This plate joins a robot's two arms and head to its lift. Datum: midway between the shoulders, on the front face; sizes in mm, y sideways, z up.

Behind it:
- four rail blocks at y ±100, z −131 and −31, each with M5 threads 32 x 36
- a nut housing, M6 threads 54 x 20 round z −75
- a junction box, M4 threads at y −50, z −52 and −28.

Before it:
- shoulder bars, 50 high round z 0, from y 58 outward; M6 screws at y ±72 and ±102, z ±15; 5 mm dowels at y ±93, z ±18
- a head block, M5 screws 48 x 36 round z −8.

Leads pass at y ±49, z 0, and at z −8 in the middle. Buffers at y ±58 stop it at z −166 and +70. At the top a fixed boss, 42 wide, comes down to z 45; keep 25 clear.

Each arm brings 67 N m of pitch and 120 N m of twist. 50 a year.

Everything bolts to one flat face or the other, so a 12 mm plate of 6061-T6 is enough: laser-cut, then counterbored and reamed on the mill.

Its height, 236 mm, runs from buffer to buffer. The width of 244 mm takes in the outer block screws at 116 mm. A notch 92 mm wide and 50 deep gives the fixed boss its 25 mm at the sides and below, and leaves the buffers solid edge to strike.

Each arm's pitching moment passes down half the plate's width toward the lower rail block. At that block's upper screws a 110 x 44 mm window and two counterbores leave 47 of the 122 mm. Even if the whole moment came so far, it would bring 67,000 / (47 × 12² / 6) = 59 MPa, a quarter of the 240 MPa at which 6061-T6 yields. Twist goes through two dowels a side: 120 N m over 36 mm is 3.3 kN each, or 170 MPa in a 5 mm pin. Their holes are 7 mm deep.

Some block screws lie behind the shoulder bars. All block screws are therefore sunk, in counterbores 5.5 mm deep. Two 30 x 18 mm slots pass the arms' leads, and a 16 mm hole the head's.

The model, in CadQuery:

```python
"""Carriage plate. y is across and z is the height above the shoulders."""

import cadquery as cq

ARM_Z = 1265
DECK_TOP = 264
TOP_Z = 1470
RAIL_Y = 100
BLOCK_HOLES = (32, 36)
BLOCK_Z = (1134, 1234)
LIFT = (-800, 100)
FINGER_GAP = 25  # ISO 13854: room for a finger, kept beside and below the fixed boss
BRIDGE_Z = 1410
BRIDGE_BOSS = 42
BUFFER_H = 35
PLATE_T, PLATE_W = 12, 244  # carriage plate
PLATE_Z = (DECK_TOP + BUFFER_H - LIFT[0], TOP_Z - BUFFER_H - LIFT[1])
NUT_Z = 1170
NUT_BLOCK = (56, 72, 40)
NUT_BLOCK_SCREWS = (54, 20)
BAR_SCREWS = (72, 102)
BAR_DOWELS, LAP_PIN = (93, 36), (5, 7, 6)  # two dowels hold the arm's torque in the lap: how far out and apart they stand; their holes' size, and depth in plate and bar
CHAIN_Y = 50
CHAIN_BOX_Z = 1245
NECK_Z = 1257
NECK_BOLTS = (48, 36)
CLEAR = {2.5: 2.9, 3: 3.4, 4: 4.5, 5: 5.5, 6: 6.6, 8: 9}
COUNTERBORE = {3: 6.5, 4: 8, 5: 10, 6: 11}


def both(half):
    return (-half, half)


def grid(size, at=(0, 0)):
    return [(at[0] + a, at[1] + b) for a in both(size[0] / 2) for b in both(size[1] / 2)]


def front(points):
    """Places on the front face, x = 0, with z taken from the shoulders."""
    return [(y, z - ARM_Z) for y, z in points]


def window(w, h, radius, places):
    """A cutter for openings with round corners through the plate."""
    return cq.Workplane("YZ").pushPoints(places).rect(w, h).extrude(PLATE_T).edges("|X").fillet(radius)


def drill(body, places, d, depth):
    return body.pushPoints(places).circle(d / 2).cutBlind(depth)


def counterbore(body, places, d, head, depth):
    return drill(drill(body, places, COUNTERBORE[d], head), places, CLEAR[d], depth)


BLOCK_SCREWS = [p for y in both(RAIL_Y) for z in BLOCK_Z for p in grid(BLOCK_HOLES, (y, z))]
NUT_SCREWS = grid(NUT_BLOCK_SCREWS, (0, NUT_Z + NUT_BLOCK[2] / 2))
LAP_SCREWS = [(y, z) for y in BAR_SCREWS for z in both(15)]
LAP_DOWELS = [(BAR_DOWELS[0], z) for z in both(BAR_DOWELS[1] / 2)]
CHAIN_BOX_SCREWS = [(-CHAIN_Y, CHAIN_BOX_Z + z) for z in (-32, -8)]

low, high = (z - ARM_Z for z in PLATE_Z)
notch, sill = BRIDGE_BOSS / 2 + FINGER_GAP, BRIDGE_Z - FINGER_GAP - LIFT[1] - ARM_Z  # it clears the fixed boss
half = [(PLATE_W / 2, low), (PLATE_W / 2, high), (notch, high), (notch, sill)]
plate = (
    cq.Workplane("YZ")
    .polyline(half + [(-u, v) for u, v in half[::-1]])
    .close()
    .extrude(PLATE_T)
    .edges("|X")
    .filter(lambda e: e.Center().z < high - 1 or abs(e.Center().y) > notch + 1)
    .fillet(6)
    .edges(cq.selectors.BoxSelector((-1, -notch - 1, high - 1), (PLATE_T + 1, notch + 1, high + 1)))
    .fillet(2)
)
plate = plate.cut(window(30, 18, 6.5, [(y, 0) for y in both(CHAIN_Y - 1)]))  # the arms' cables
plate = plate.cut(window(110, 44, 8, [(0, low + 40)]))
plate = drill(plate, front([(0, NECK_Z)]), 16, PLATE_T)
plate = counterbore(plate, front(BLOCK_SCREWS), 5, 5.5, PLATE_T)
plate = counterbore(plate, front(NUT_SCREWS), 6, 6.5, PLATE_T)
plate = counterbore(plate, front(CHAIN_BOX_SCREWS), 4, 6, PLATE_T)
plate = drill(plate, [(side * y, z) for y, z in LAP_SCREWS for side in both(1)], 6, PLATE_T)
plate = drill(plate, [(side * y, z) for y, z in LAP_DOWELS for side in both(1)], *LAP_PIN[:2])
plate = drill(plate, front(grid(NECK_BOLTS, (0, NECK_Z))), 5, PLATE_T)

result = plate
```
